Inside a robot's fork tine, a small gearmotor drives a roller through a short toothed belt. This part fixes the motor to the tine and allows the belt to be tensioned.

- Motor: centring spigot 14 mm in diameter and 2 mm high, two M3 threads 6.5 mm deep, 11 mm either side of the shaft.
- Tine: an upright wall with two M4 threads, 26 mm either side of the shaft's nominal place, on a line along the belt. The motor's body passes through a gap in this wall.
- Room: the wall reaches 14 mm above and 16 mm below the shaft. The pulley, 25 mm across, begins 5.5 mm from the wall's face.
- Adjustment: 2 mm each way along the belt.
- Belt pull up to 250 N; motor torque up to 2 N m.
- Twenty a year.

Only 5.5 mm lies between wall and pulley, and the M3 screw heads stand 1.65 mm high. A 3 mm plate leaves 0.85 mm under the pulley; on a 4 mm plate the heads would touch it. Three millimetres also houses the 2 mm spigot.

The plate is 68 × 26 mm, which stays inside the wall's height. A 14.2 mm hole centres the motor, with two 3.4 mm holes for its screws. The slots for the M4 screws are 4.5 mm wide and 8.5 mm long, giving 2 mm of movement each way.

Friction holds the setting. Two M4 screws at about 2 kN each, with a coefficient of 0.15, grip with 600 N against 250 N of belt pull. The torque adds only 2 / 0.052 = 38 N at each screw. All features are flat and in one plane, so the mount is laser-cut from 6061 sheet and used bare.

The model, in CadQuery:

```python
"""Belt motor mount."""

import cadquery as cq

SIDES = (-1, 1)
CLEAR = {3: 3.4, 4: 4.5, 5: 5.5, 6: 6.6, 8: 9, 10: 11, 12: 13.5}


def both(spots):
    return [(i * p[0], *p[1:]) for i in SIDES for p in spots]


BELT_MOTOR_HOLE = 11
BELT_MOTOR_PILOT = 14
MOUNT, MOUNT_T, MOUNT_SCREW_X, MOUNT_SHIFT = (68, 26), 3, 26, 2  # the motor slides so far each way, to tension its belt


result = (
    cq.Workplane("XY")
    .box(*MOUNT, MOUNT_T, centered=(True, True, False))
    .edges("|Z")
    .fillet(3)
    .faces(">Z")
    .workplane(origin=(0, 0, MOUNT_T))
    .hole(BELT_MOTOR_PILOT + 0.2)
    .pushPoints(both([(BELT_MOTOR_HOLE, 0)]))
    .hole(CLEAR[3])
    .pushPoints(both([(MOUNT_SCREW_X, 0)]))
    .slot2D(CLEAR[4] + 2 * MOUNT_SHIFT, CLEAR[4])
    .cutThruAll()
)
```
